This bracket joins a drone's landing leg to its frame; 120 a year. Datum: the aircraft's centre line (x = 0, outward positive), the leg's mid-plane (y = 0) and the lower frame plate's top face (z = 0), in mm.

Frame: the lower plate reaches x = 54. The upper plate's underside is at z = 20 and reaches x = 48.5. Each plate has two M3 screws at x = 44, y = ±6.

Leg: it ends in a flat tang 10 thick and 20.3 wide, leaning 18.5°, that comes from below and outside. Two M3 screws cross it at (x 65.6, z 4.1) and (75.1, 7.3). Its top reaches z = 13.1, its inner corner x = 59.3.

Shell: a tab rests at z = 16.5, held by M2.5 screws at x = 59.5, y = ±7.5. The shell's window is 20.6 wide.

Worst load: 400 N upward on the skid, at x = 143 and y up to ±126.

The load turns the bracket about its frame screws with 400 N x 99 mm = 40 N m. A post 20 mm high between the plates takes this as a push on one plate and a pull on the other.

I mill it from 6061-T6 in three set-ups: side profile and cross holes first, then the fork from below, then the threads in the top and the step beside the post, whose sharp inner corner a cutter from the side would leave round. It is anodised. The body is 20 mm wide for the window and 16.5 high, so the shell's tab lies on it.

The fork is a 10 mm slot, 13.5 deep, between two 5 mm cheeks. At the tang's inner screw, the weakest section, 31 N m over about 380 mm³ gives 81 MPa, against 240.

The tang's screws stand 10 mm apart and take 400 x 73/10 = 2.9 kN each from the turning. The outer one also takes half of the 400 N, so 3.1 kN, shared by two cheeks: 103 MPa of bearing pressure. One cheek is tapped, so no nuts are needed. A landing at y = 126 also tilts the bracket with 50 N m, on frame screws only 12 mm apart; that must be tested.

The model, in build123d:

```python
"""Leg bracket."""

import math
from build123d import *

CUT = Mode.SUBTRACT
LOWER_Z = 223
LOWER_T = 2
UPPER_Z = 245
FLOOR_Z = LOWER_Z + LOWER_T
TRACK, CAP_D, LEG_LEAN = 286, 27, 18.5
TANG_T = 10
TANG_SCREW, TANG_SCREW_X = 229, 5
BRACKET_IN, BRACKET_OUT, BRACKET_W, BRACKET_TOP = 40, 88, 20, 241.5
BRACKET_FEET, BRACKET_POST_OUT = [(44, y) for y in (-6, 6)], 48.5  # its post stands between both plates
FORK_DEPTH, BRACKET_FOOT_DEPTH, TAB_SCREW_DEPTH = 13.5, 8.5, 7
TAB_SCREWS = [(59.5, y) for y in (-7.5, 7.5)]


def polar(r, *angles):
    return [(r * math.cos(math.radians(a)), r * math.sin(math.radians(a))) for a in angles]


def on_leg(across, along):
    """x and z of a point of the left leg."""
    (c, s), = polar(1, LEG_LEAN)
    return (TRACK / 2 + across * c - along * s, CAP_D / 2 + across * s + along * c)


def rod(start, end, d, mode=Mode.ADD):
    start, end = Vector(start), Vector(end)
    with Locations(Plane((start + end) / 2, z_dir=end - start)):
        Cylinder(d / 2, (end - start).length, mode=mode)


def bosses(places, d, z0, z1, mode=Mode.ADD):
    with Locations(*[(x, y, (z0 + z1) / 2) for x, y in places]):
        Cylinder(d / 2, abs(z1 - z0), mode=mode)


def holes(places, d, z0, z1):
    bosses(places, d, z0, z1, CUT)


def prism(points, start, end, plane=Plane.XY, radius=0, mode=Mode.ADD):
    with BuildSketch(plane.offset(start)) as section:
        Polygon(*points, align=None)
        if radius:
            fillet(section.vertices(), radius)
    extrude(section.sketch, amount=end - start, dir=plane.z_dir, mode=mode)


def corners(x0, x1, y0, y1):
    return [(x0, y0), (x1, y0), (x1, y1), (x0, y1)]


def block(x0, x1, y0, y1, z0, z1, radius=0, mode=Mode.ADD):
    prism(corners(x0, x1, y0, y1), z0, z1, radius=radius, mode=mode)


FRONT = Plane.XZ  # x and z; its offsets run toward -y
TANG_SCREWS = [(x, z - FLOOR_Z) for x, z in (on_leg(side * TANG_SCREW_X, TANG_SCREW) for side in (1, -1))]
BRACKET_H, FRAME_H = BRACKET_TOP - FLOOR_Z, UPPER_Z - FLOOR_Z

half = BRACKET_W / 2
with BuildPart() as bracket:
    with BuildSketch(FRONT.offset(-half)) as side:
        Polygon((BRACKET_IN, 0), (78, 0), (BRACKET_OUT + 2, BRACKET_H), (BRACKET_IN, BRACKET_H), align=None)
        fillet(side.vertices().group_by(Axis.X)[-1] + side.vertices().group_by(Axis.X)[-2], 2)
    extrude(amount=BRACKET_W)
    block(BRACKET_IN, BRACKET_POST_OUT, -half, half, 0, FRAME_H)
    block(55, 100, -TANG_T / 2, TANG_T / 2, 0, FORK_DEPTH, 3.5, CUT)
    block(80, 100, -TANG_T / 2, TANG_T / 2, 0, BRACKET_H, 3.5, CUT)
    for x, z in TANG_SCREWS:
        rod((x, -half, z), (x, 0, z), 3.1, CUT)
        rod((x, 0, z), (x, half, z), 3, CUT)
    holes(BRACKET_FEET, 3, 0, BRACKET_FOOT_DEPTH)
    holes(BRACKET_FEET, 3, FRAME_H - BRACKET_FOOT_DEPTH, FRAME_H)
    holes(TAB_SCREWS, 2.5, BRACKET_H - TAB_SCREW_DEPTH, BRACKET_H)

result = bracket.part
```
